Please close a window in the floor of an indoor robot. The floor is 3 mm steel, 70 mm above the ground, and the window lies under the battery. It measures 153 x 140 mm with 15 mm corner radii. Taking its centre as datum, the floor's underside is flat and free for at least 20 mm beyond every edge.

The closure goes on from below. It keeps fingers, dust and loose objects away from the electrics, and carries nothing but itself. It need not come off in service, but hands will touch its edges when the robot is lifted or jacked. The robot is used in dry rooms and is rated IP20. We need 300 a year.

With no load but its own weight, this can be a flat blank. I choose 1 mm aluminium 5052, laser-cut: it weighs about 73 g and needs no coat in dry rooms.

The plate is 173 x 160 mm, so it laps the floor by 10 mm on every side, within the 20 mm allowed. That gives about 6,100 mm² for adhesive, to hold 0.7 N. Bonding also saves screw holes in plate and floor, which suits a cover that stays on. The corners have a radius of 20 mm, which keeps the lap at 10 mm or more round the window's own corners.

Hands meet the rim from below, so the cut edges are brushed to a 0.2 mm break.

CAD program (CadQuery, mm):

```python
"""Belly plate. Closes the window under the battery.

The origin is the robot's middle, so the window's centre lies at x = 151.5, y = 0. z points up from the plate's underside.
"""

import cadquery as cq

EDGE_BREAK = 0.2
GUARD_T = 1
FLOOR_WINDOWS = {-1: (-232, -128, -75, 75), 1: (75, 228, -70, 70)}
BELLY_LAP = 10

brushed = True

u0, u1, v0, v1 = FLOOR_WINDOWS[1]

plate = (
    cq.Workplane("XY", origin=((u0 + u1) / 2, (v0 + v1) / 2, 0))
    .rect(u1 - u0 + 2 * BELLY_LAP, v1 - v0 + 2 * BELLY_LAP)
    .extrude(GUARD_T)
    .edges("|Z")
    .fillet(20)
)
if brushed:
    # Where the two sides of a sheet meet its cut faces
    plate = plate.faces("|Z").edges().chamfer(EDGE_BREAK)

result = plate
```
